Design the part that carries a conveyor's gear motor and one cross shaft bearing. It bolts to a side rail's outer face. Datum: the shaft's axis, x toward the press, z up.

- Rail: top at z -64, M8 T-slots at z -84 and -124.
- Bearing, inside: M10 bolts at x ±45. The shaft ends 1 mm short of the plate.
- Motor, inside: shaft at x 10, z -270, on a 34 mm spigot; four M6 bolts 73.5 mm square about z -288. It needs 4 mm up and down for the chain, which pulls 7.2 N·m / 0.0229 m = 314 N.
- Roller axle, 15 mm: x 10, z -103.5. It leaves toward -x. Its chain starts 13 mm outside the rail.
- Carriage: overhangs the rail's face by 2 mm, from x 69 on, z -60 to 11.
- Guard: M4 screws at x -63.5 (z 31, -184) and z -365.5 (x -40, 35).
- Housing: underside of its top at z 54.5, flange from x 112; its steel stay is welded inside.

Dry indoors; 200 a year.

Everything here hangs on one flat face, so a flat plate suits: 10 mm S235, laser cut, milled, drilled, tapped and powder coated. Steel also lets the housing's stay be welded on. At 10 mm the bearing's M10 bolts get a full diameter of thread, and the edges have room for the guard's M4 threads.

The roller must come out sideways with its axle, so a 22 mm slot runs in from the dryer edge. It splits that side of the plate, and all four rail screws therefore stand beyond its end, at x 35 and 95. This is why the plate widens to 173.5 mm at the rail. The screws are countersunk, because raised heads at x 35 would stand in the chain's path.

On the inner face a pocket 3 mm deep and 80 mm high lets the carriage's 2 mm overhang pass with 1 mm to spare. The motor's bolt holes are upright slots, 7.2 mm wide, with 8 mm of travel to tension the chain. The spigot's opening is lengthened to match.

The part in build123d (millimetres):

```python
"""Gear motor plate. The origin is the shaft's axis at the rail's face; x points toward the press and y up (the brief's z).
The plate's outer face is z = -10. Places in the constants count from the machine's middle and the floor; about() moves them to the shaft."""

import math
from build123d import *

CLEAR = {3: 3.4, 4: 4.5, 5: 5.5, 6: 6.6, 8: 9, 10: 11}
PITCH = {3: 0.5, 4: 0.7, 5: 0.8, 6: 1, 8: 1.25, 10: 1.5, 12: 1.75}
TAP_ROOM = 3  # pitches that a blind hole is drilled deeper than its thread
GRID = 40
COUNTERSINK = 18
DECK_Z = 850
LOW_SLOT_Z, TOP_SLOT_Z, RAIL_Z = DECK_Z + GRID / 2, DECK_Z + 1.5 * GRID, DECK_Z + 2 * GRID
SKIN_T = 1.5
HOUSING_L = 1630
HOUSING_H = 200
TOP_Z, END_X = DECK_Z + HOUSING_H, HOUSING_L / 2
GUARD_H = 421
GUARD_STEP = 2  # a guard's top lies so much below the housing's
GUARD_Z = TOP_Z - GUARD_STEP - GUARD_H
GUARD_SIDE_SCREWS, GUARD_SILL_SCREWS = (810, 1025), (-790, -715)  # z, x
PLATE_T, PLATE_EDGE_X, REAR_PLATE_EDGE_X = 10, -683, -640
RELIEF_X, RELIEF_DEEP, RELIEF_TOP_Z, RELIEF_CORNER = -688, 3, 1010, 6  # the pocket that clears the carriage
FRONT_PLATE_SCREWS, REAR_PLATE_SCREWS = [[(x, z) for x in xs for z in (LOW_SLOT_Z, TOP_SLOT_Z)] for xs in ((-798, -703), (-715, -655))]
GEAR_MOTOR_SLIDE = (-4, 4)
PULLEY_X = 750
SHAFT_Z = 994
UNIT_E = 90
GUARD_TAP = 8
CARRIAGE_L = 80
ROLLER_X = 740
ROLLER_D = 82
BED_T = 1.5
ROLLER_Z = RAIL_Z + BED_T - ROLLER_D / 2
CHAIN_PITCH = 9.525
CHAIN_LINKS = 50
SPROCKET_TEETH = 15
PLATE_SLOT = 22
CHAIN_CENTRES = (CHAIN_LINKS - SPROCKET_TEETH) / 2 * CHAIN_PITCH
GEAR_MOTOR = dict(square=90, head=65, long=215, circle=104, offset=18, out=38)
GEAR_SHAFT_Z = ROLLER_Z - CHAIN_CENTRES
X, Y, Z = Vector(1, 0, 0), Vector(0, 1, 0), Vector(0, 0, 1)
BOTH = (-1, 1)  # front and rear, or left and right


def facing(point, z_dir=Z, x_dir=None):
    """A place at point, with the piece's z along z_dir and its x along x_dir."""
    z_dir = Vector(z_dir)
    if x_dir is None:
        x_dir = Y if abs(z_dir.X) > 0.9 else X
    return Location(Plane(origin=point, x_dir=x_dir, z_dir=z_dir))


def corners(dx, dy, x=0, y=0):
    """The four points of a rectangular hole pattern about (x, y)."""
    return [(x + i * dx / 2, y + j * dy / 2) for i in BOTH for j in BOTH]


def tap(points, way, d, depth, point=118):
    """Blind threads; the tap drill runs on below them, and ends in its point."""
    core, deep = round(d - PITCH[d], 1), depth + TAP_ROOM * PITCH[d]
    with Locations(*[facing(p, way) for p in points]):
        add(turned((0, 0), (d, 0), (d, depth), (core, depth), (core, deep), (0, deep + core / 2 / math.tan(math.radians(point / 2)))), mode=Mode.SUBTRACT)


def pierce(points, d):
    """Holes along z, right through the piece being built."""
    with Locations(*points):
        Hole(d / 2)


def turned(*outline):
    """A solid of revolution about z, from (diameter, z) corners."""
    with BuildPart() as part:
        with BuildSketch(Plane.XZ):
            with BuildLine():
                Polyline(*[(d / 2, z) for d, z in outline], close=True)
            make_face()
        revolve(axis=Axis.Z)
    return part.part


def about(centre, *points):
    return [(x - centre[0], z - centre[1]) for x, z in points]


GEAR_MOTOR_BOLTS = corners(GEAR_MOTOR["circle"] / math.sqrt(2), GEAR_MOTOR["circle"] / math.sqrt(2), -ROLLER_X, GEAR_SHAFT_Z - GEAR_MOTOR["offset"])
SHAFT_AT = (-PULLEY_X, SHAFT_Z)


def drive_plate(outward, edge, screws, slots, slide):
    """Seen from the rail's side, with the cross shaft at the origin. The side rail's face is z = 0, and the plate lies toward outward."""
    left, low, top = SKIN_T - END_X, GUARD_Z + SKIN_T, TOP_Z - SKIN_T
    with BuildPart() as plate:
        with BuildSketch():
            Polygon(*about(SHAFT_AT, (left, top), (left, low), (PLATE_EDGE_X, low), *edge, (edge[-1][0], top)), align=None)
            for points, d in slots:
                with Locations(*[(x, y + sum(slide) / 2) for x, y in about(SHAFT_AT, *points)]):
                    SlotCenterToCenter(slide[1] - slide[0], d, rotation=90, mode=Mode.SUBTRACT)
        extrude(amount=outward * PLATE_T)
        pierce([(k * UNIT_E / 2, 0) for k in BOTH], 10)
        with Locations(*[facing((x, y, outward * PLATE_T), outward * Z) for x, y in about(SHAFT_AT, *screws)]):
            CounterSinkHole(CLEAR[8] / 2, COUNTERSINK / 2, counter_sink_angle=90)
        tap([(x, y, outward * PLATE_T / 2) for x, y in about(SHAFT_AT, *[(left, z) for z in GUARD_SIDE_SCREWS])], X, 4, GUARD_TAP)
        tap([(x, y, outward * PLATE_T / 2) for x, y in about(SHAFT_AT, *[(x, low) for x in GUARD_SILL_SCREWS])], Y, 4, GUARD_TAP)
    return plate.part


slots = [(GEAR_MOTOR_BOLTS, 7.2), ([(-ROLLER_X, GEAR_SHAFT_Z)], 36)]
edge = [(PLATE_EDGE_X, DECK_Z + PLATE_EDGE_X - REAR_PLATE_EDGE_X), (REAR_PLATE_EDGE_X, DECK_Z)]
with BuildPart() as plate:
    add(drive_plate(-1, edge, REAR_PLATE_SCREWS, slots, GEAR_MOTOR_SLIDE))
    with BuildSketch():
        SlotCenterPoint(*about(SHAFT_AT, (-END_X, ROLLER_Z), (-ROLLER_X, ROLLER_Z)), PLATE_SLOT)
    extrude(amount=-PLATE_T, mode=Mode.SUBTRACT)
    with BuildSketch():
        with Locations(*about(SHAFT_AT, (RELIEF_X - 2, RAIL_Z))):
            RectangleRounded(CARRIAGE_L, RELIEF_TOP_Z - RAIL_Z, RELIEF_CORNER, align=Align.MIN)
    extrude(amount=-RELIEF_DEEP, mode=Mode.SUBTRACT)

result = plate.part
```
